Join a gearmotor to a shutter shaft, and give the swing its end signals and hard stops: 75°, with 1 to 2° of overrun at each end.

The datum is the lower face of the shaft's bearing, depths in mm below it, in air. The bearing's inner ring is 8.2 mm across; bear on nothing else. Both shafts are 6 mm, with flats 2.5 from the axis. The shutter's ends at 15, flat from 5 down; the motor's begins at 17, flat to 29. Angles run anticlockwise, seen from above: the shutter's flat faces 90° at one end of the swing and 165° at the other.

Two slotted light barriers, at 232.5° and 307.5°, are open from 25 to 29.5 deep and look at a radius between 15 and 21. A 4 mm steel pin stands up to depth 25 at radius 18.5, angle 60°. The motor plate lies at 34. Peak torque is 2 N m. 40 a year.

One turned piece of 6061 does all three jobs, so signals and stops can't shift against each other.

The body is 16 mm across and 28 long, reamed to 6 mm. An M4 set screw on each flat, 9 and 21 mm down, carries the torque in 5 mm of wall. The top millimetre is turned down to 8 mm and touches only the bearing's inner ring.

At the foot is a vane 40 mm across and 1.5 thick, which runs in the barriers' gap. The barriers stand 75° apart, so a single 3 mm notch serves both ends of the swing.

An arc slot, 5 mm wide, 75° long and open at the rim, runs over the pin. The 0.5 mm of play at each end is 1.5° at this radius: the signal comes first, then the stop. At 2 N m the pin presses with 108 N on 3.5 x 1.5 mm, or 21 MPa.

The part in build123d (millimetres):

```python
"""Shutter coupling. Hangs from z = 0, where it bears on the lower bearing. The sensors see the notch in its vane at either end of the swing, just before the stop."""

from math import cos, radians, sin
from build123d import *

def polar(r, angle, about=(0, 0)):
    return (about[0] + r * cos(radians(angle)), about[1] + r * sin(radians(angle)))


SHUTTER_SWING = 75
SHAFT_D = 8
JOURNAL_D = 6
COUPLING_D, COUPLING_L, COUPLING_SCREWS, VANE_D, VANE_T, VANE_NOTCH = 16, 28, (9, 21), 40, 1.5, 3
LIMIT_ANGLES = (270 - SHUTTER_SWING / 2, 270 + SHUTTER_SWING / 2)
NOTCH_RUN = [polar(VANE_D / 2 + out, LIMIT_ANGLES[0]) for out in (2, -4)]
VANE_PIN_R = 18.5
VANE_PIN_ANGLE = 60
VANE_SLOT = 5
CUT, HERE = Mode.SUBTRACT, [(0, 0)]


def outline(*corners):
    """A polygon of (x, y) corners; (x, y, r) is rounded."""
    with BuildSketch() as sketch:
        Polygon(*[c[:2] for c in corners], align=None)
        for x, y, r in (c for c in corners if len(c) == 3):
            fillet(sketch.vertices().sort_by_distance((x, y, 0))[0], r)
    return sketch.sketch


def slot(width, *points):
    """A round-ended slot along a line of points."""
    with BuildSketch() as sketch:
        for a, b in zip(points, points[1:]):
            SlotCenterPoint((Vector(a) + Vector(b)) / 2, b, width)
    return sketch.sketch


def arc_slots(width, arcs, about=(0, 0)):
    """Round-ended slots on arcs of (radius, first angle, arc)."""
    with BuildLine() as lines:
        paths = [CenterArc(about, *arc) for arc in arcs]
    with BuildSketch() as sketch:
        for path in paths:
            SlotArc(path, width)
    return sketch.sketch


def pad(sketch, z0, z1, on=Plane.XY, mode=Mode.ADD):
    extrude(on.offset(z0) * sketch, z1 - z0, dir=on.z_dir, mode=mode)


def pocket(sketch, z0, z1, on=Plane.XY):
    pad(sketch, z0, z1, on, CUT)


def boss(d, z0, z1, at=HERE, on=Plane.XY, mode=Mode.ADD):
    with BuildSketch() as sketch:
        with Locations(*at):
            Circle(d / 2)
    pad(sketch.sketch, z0, z1, on, mode)


def bore(d, z0, z1, at=HERE, on=Plane.XY):
    boss(d, z0, z1, at, on, CUT)


def turned(*profile, on=Plane.XY, mode=Mode.ADD):
    """A profile of (radius, z), revolved."""
    revolve(on.location * (Plane.XZ * outline(*profile)), Axis(on.origin, on.z_dir), mode=mode)


def rod(d, z0, z1, edge=0.5):
    """A round bar with both ends chamfered."""
    turned((0, z0), (d / 2 - edge, z0), (d / 2, z0 + edge), (d / 2, z1 - edge), (d / 2 - edge, z1), (0, z1))


def radial(angle):
    """An upright plane through the axis, which looks out at that angle."""
    return Plane((0, 0, 0), (*polar(1, angle + 90), 0), (*polar(1, angle), 0))


with BuildPart() as coupling:
    boss(SHAFT_D, -1, 0)
    rod(COUPLING_D, -COUPLING_L, -1)
    boss(VANE_D, -COUPLING_L, VANE_T - COUPLING_L)
    bore(JOURNAL_D, -COUPLING_L, 0)
    bore(4, 0, COUPLING_D / 2, [(0, -z) for z in COUPLING_SCREWS], radial(90))
    pocket(slot(VANE_NOTCH, *NOTCH_RUN), -COUPLING_L, VANE_T - COUPLING_L)
    pocket(arc_slots(VANE_SLOT, [(VANE_PIN_R, VANE_PIN_ANGLE - SHUTTER_SWING, SHUTTER_SWING)]), -COUPLING_L, VANE_T - COUPLING_L)

result = coupling.part
```
